A vertical spindle turns in two ball bearings, 12 x 21 x 5 mm, that slide into a block from above. Their top lies flush with the block. Your part keeps them from rising when the spindle is pushed up with as much as 90 N.

Origin: spindle axis at the block's top face, y to the rear. Bear only on the outer ring, outside 18.5 mm diameter. A gear's nose of 14.5 mm turns inside and rests on the inner ring. The gear's 22 mm hub turns above, with its underside 2 mm over the block; tell us what gap you leave.

Three standoffs with M3 studs screw into the block at (-12, -16), (9, -18) and (-17.5, 9), and can clamp your part. A sensor's lead rises from a 5 mm hole at (0, -19.5). The block's top runs from x = -22 to 15 and starts at y = -25. Stay forward of y = 24. 100 a year.

This is a flat plate, laser-cut from 2 mm 304 stainless and tumbled. It needs no coat that could flake into the bearings.

The outline is 37 x 40 mm with 4 mm corners. It follows the block's front and sides and ends at y = 15. A 19 mm hole overlaps the outer ring by 1 mm all round and clears the gear's nose by 2.25 mm. Three 3.4 mm holes take the standoffs' studs, so the plate needs no screws of its own. An open notch 8 mm wide lets the sensor's lead pass without being threaded through.

The load's centre lies 6.2 mm outside the line between two standoffs, so 90 N bends the plate there with 560 N mm. Across about 30 mm of metal that is 28 MPa.

The gap you ask about is nil: a 2 mm plate just reaches the hub's underside. The hub must be faced back a few tenths before they run together.

CAD program (build123d, mm):

```python
"""Bearing retainer. The block's top face, z = 0 in the brief, lies at z = 136 here."""

from build123d import *

CUT = Mode.SUBTRACT
CLEARANCE = {2.5: 2.9, 3: 3.4, 4: 4.5, 5: 5.5, 6: 6.6}
GRIP_MIN = 249
SENSOR_D = 5
SLIDE_H = 26
SLIDE_MIN = 372
GRIP_SLIDE_Z = SLIDE_MIN - GRIP_MIN
GRIP_TOP = GRIP_SLIDE_Z + SLIDE_H / 2
INDEX_Y = -19.5
GRIP_SLIDE_X, GRIP_SLIDE_Y = -22, -25
RETAINER_T = 2
STANDOFFS = [(-12, -16), (9, -18), (-17.5, 9)]

with BuildPart() as plate:
    with BuildSketch(Plane.XY.offset(GRIP_TOP)):
        with Locations((GRIP_SLIDE_X, GRIP_SLIDE_Y)):
            RectangleRounded(37, 40, 4, align=Align.MIN)
        Circle(9.5, mode=CUT)
        with Locations((0, GRIP_SLIDE_Y)):  # an open notch round the index sensor's lead
            SlotCenterToCenter(2 * (INDEX_Y - GRIP_SLIDE_Y), SENSOR_D + 3, rotation=90, mode=CUT)
        with Locations(*STANDOFFS):
            Circle(CLEARANCE[3] / 2, mode=CUT)
    extrude(amount=RETAINER_T)

result = plate.part
```
